This part closes a toy's gearbox, holds its motor and ties the gearbox to the circuit board. Origin on the ring shaft, v up, w outward from the cover's inner face.

- Motor: 6 mm can, 12 long, 0.8 mm shaft, at (-7.47, -2.57), front at w 1.2. Its pinion has a moulding stub on the end toward the motor.
- Steel pins of 1 mm end at w 0.5, at (-7.43, 0.52), (-12.84, -1.13) and (5.7, -4.3).
- The gear on the first pin ends at w -1.6 and must not drift; a wheel of 4.4 radius turns round the second pin above it.
- A pawl and its spring, near (6 to 10, -1.5), lie below w -5.0 and must stay there.
- A wheel of 6.2 radius turns round the ring shaft, from w -4.8 to -3.3.
- Case posts with screw pilots: (-18.2, -4.8) and (10.6, -4.8).
- A 4.7 mm spring passes along the shaft.
- Board top: v -6.5; screws rise at u -14.3 and 7.4, w 2.7. A sensor sits on it at u 0.

The drive's torque reaches 20 N mm. Plan for 100,000 yearly.

Motor, pins and feet share one acetal moulding, so the gear centres don't depend on a bracket. The plate is 1.2 mm thick.

The motor presses into a socket of 5.95 mm, 3 mm deep, with a lead-in. Its front rests on the plate, where a 2.6 mm hole lets the pinion's stub run free. The pins' holes are blind and 1.06 mm wide, so the cover drops on while the pins are still supported at this end.

On the inner face a 1.5 mm spacer keeps the first gear down. It is cut away where the neighbouring wheel and the pinion turn. A finger 4.8 mm long reaches over pawl and spring.

Two feet, 3 mm wide and 4.2 high, take the screws from below. They are 21.7 mm apart, so 20 N mm puts only 0.9 N on each. Their holes need the mould's one slide. A 6.2 mm hole passes the shaft's spring, and a low arch clears the sensor.

CAD program (CadQuery, mm):

```python
"""Gear cover. The plate stands on z = 0, with the motor's socket and the feet above it."""

import math
import cadquery as cq

AXIS_Z = 19
WALL = 1
DRAFT = 1
PRESS = 0.05
PILOT_D = 1.1
CLEAR_D = 1.6
BOSS_D = 3
JOURNAL_PLAY = 0.2
DETENT_H = 0.4
CASE_T = 1.2
MODULE = 0.3
SHIFT = 0.4
MESH_IN = 0.05  # the pins stand this much closer, since the load takes up the play of the bores
MOTOR_TEETH, WHEEL_TEETH, PINION_TEETH, PIN_GEAR_TEETH = 9, 28, 10, 40  # 34.8 to 1
MESH_ANGLES = (176, 197, -15)  # from each axis to the next faster one
FACE, PIN_GEAR_FACE, END_PLAY, SHAFT_FLOAT = 1, 1.5, 0.2, 0.3
GEAR_PIN_D = 1
GEAR_PIN_L = 8
GEAR_PIN_H = 0.3
PAWL_H, PAWL_T = CASE_T + END_PLAY, 1.3
PIN_GEAR_H = PAWL_H + PAWL_T + SHAFT_FLOAT
SLOW_H = PIN_GEAR_H + PIN_GEAR_FACE + DETENT_H + SHAFT_FLOAT  # underside of the slower compound gear's wheel
FAST_H = SLOW_H + FACE + 2 * END_PLAY
COVER_H, COVER_T = FAST_H + FACE + END_PLAY, 1.2
GEAR_HUB_D = 6
PAWL_AT = (5.7, -4.3)
PAWL_BACK = 0.5
SPRING_L = 4.2
SPRING_ARM = 2.8
CASE_POSTS = [(-18.2, -4.8), (10.6, -4.8)]
CASE_FEET, FOOT_H = (-14.3, 7.4), 4.2
HALL_ARCH = (0, 5, 1)
RING_MOTOR_D = 6
RING_MOTOR_SHAFT_D = 0.8
SOCKET_L = 3
BOARD_L = 40
BOARD_T = 0.8
BOARD_Z = 11.7
BOARD_TOP = BOARD_Z + BOARD_T


def polar(r, angle, origin=(0, 0)):
    return (origin[0] + r * math.cos(math.radians(angle)), origin[1] + r * math.sin(math.radians(angle)))


SLOW_AT = polar(MODULE * (PIN_GEAR_TEETH + PINION_TEETH) / 2 - MESH_IN, MESH_ANGLES[0])
FAST_AT = polar(MODULE * (WHEEL_TEETH + PINION_TEETH) / 2 - MESH_IN, MESH_ANGLES[1], SLOW_AT)
RING_MOTOR_AT = polar(MODULE * (WHEEL_TEETH + MOTOR_TEETH) / 2, MESH_ANGLES[2], FAST_AT)
GEAR_PINS = [SLOW_AT, FAST_AT, PAWL_AT]
CASE_FOOT = BOARD_TOP - AXIS_Z
CASE_ENDS = (CASE_POSTS[0][0] - BOSS_D / 2 - 0.1, CASE_POSTS[1][0] + BOSS_D / 2 + 0.1)
SPRING_AT = (PAWL_AT[0] + PAWL_BACK, PAWL_AT[1] + SPRING_ARM)


def tip_radius(teeth, shift):
    return MODULE * (teeth / 2 + 1 + shift - 0.1 * (shift > 0))


def case_plate(arch, thickness):
    """The plate of case or cover; its arch bridges what is soldered to the board there."""
    x0, x1 = CASE_ENDS
    plate = (
        cq.Workplane("XY")
        .polyline([(x0, CASE_FOOT), (x1, CASE_FOOT), (x1, -1), (x1 - 1.2, 0.4), (6, 0.6), (2, 4.2), (-2, 4.2), (-9, 2.2), (-14.5, 0.6), (x0, -3.4)])
        .close()
        .extrude(thickness)
        .edges("|Z")
        .fillet(0.8)
    )
    hub = cq.Workplane("XY").circle((GEAR_HUB_D + JOURNAL_PLAY) / 2).extrude(thickness)
    bridge = (
        cq.Workplane("XY")
        .center(arch[0], CASE_FOOT)
        .rect(arch[1], 2 * arch[2])
        .extrude(thickness)
        .edges("|Z")
        .fillet(0.6)
    )
    return plate.cut(hub).cut(bridge)


def finger_outline(inset):
    x, y = SPRING_AT
    left, right, inner = x + 0.5 + inset, x + SPRING_L - 0.4 - inset, x + 1.7 - inset
    top, step, bottom = y + 0.6 - inset, y - 0.6 + inset, -4.9 + inset
    return [(left, bottom), (left, top), (right, top), (right, step), (inner, step), (inner, bottom)]


cover = case_plate(HALL_ARCH, COVER_T)

socket_and_feet = (
    cq.Sketch()
    .push([RING_MOTOR_AT])
    .circle(RING_MOTOR_D / 2 + WALL)
    .reset()
    .push([(0, CASE_FOOT - WALL / 2)])
    .rect(BOARD_L, WALL, mode="s")
    .reset()
    .push([(u, CASE_FOOT + FOOT_H / 2) for u in CASE_FEET])
    .rect(BOSS_D, FOOT_H)
    .reset()
)
cover = cover.union(
    cq.Workplane("XY", origin=(0, 0, COVER_T)).placeSketch(socket_and_feet).extrude(SOCKET_L, taper=0.6 * DRAFT)
)

bore_r = (RING_MOTOR_D - PRESS) / 2
cover = cover.cut(
    cq.Workplane("XZ", origin=(*RING_MOTOR_AT, COVER_T))
    .polyline([(0, 0), (bore_r, 0), (bore_r, SOCKET_L - 0.4), (RING_MOTOR_D / 2 + 0.2, SOCKET_L), (0, SOCKET_L)])
    .close()
    .revolve(360, (0, 0, 0), (0, 1, 0))
)

# a spacer over the slower gear, and a finger over pawl and spring
spacer = (
    cq.Sketch()
    .push([SLOW_AT])
    .circle(GEAR_PIN_D / 2 + WALL + 0.1)
    .reset()
    .push([FAST_AT])
    .circle(tip_radius(WHEEL_TEETH, -SHIFT) + 0.25, mode="s")
    .reset()
    .push([RING_MOTOR_AT])
    .circle(tip_radius(MOTOR_TEETH, SHIFT) + 0.25, mode="s")
    .reset()
)
cover = cover.union(cq.Workplane("XY").placeSketch(spacer).extrude(SLOW_H + FACE + END_PLAY / 2 - COVER_H))

finger_l = COVER_H - PIN_GEAR_H
cover = cover.union(
    cq.Workplane("XY")
    .polyline(finger_outline(0))
    .close()
    .workplane(offset=-finger_l)
    .polyline(finger_outline(finger_l * math.tan(math.radians(DRAFT))))
    .close()
    .loft()
)

cover = cover.cut(
    cq.Workplane("XY", origin=(0, 0, GEAR_PIN_H + GEAR_PIN_L - COVER_H + 0.1))
    .pushPoints(GEAR_PINS)
    .circle(GEAR_PIN_D / 2 + 0.03)
    .extrude(-3)
)
cover = cover.cut(cq.Workplane("XY").pushPoints(CASE_POSTS).circle(CLEAR_D / 2).extrude(COVER_T))
# wide enough for the pinion's gate to run free
cover = cover.cut(
    cq.Workplane("XY").pushPoints([RING_MOTOR_AT]).circle(RING_MOTOR_SHAFT_D / 2 + 0.9).extrude(COVER_T)
)
cover = cover.cut(
    cq.Workplane("XZ", origin=(0, CASE_FOOT, 0))
    .pushPoints([(u, COVER_T + BOSS_D / 2) for u in CASE_FEET])
    .circle(PILOT_D / 2)
    .extrude(-FOOT_H)
)

result = cover
```
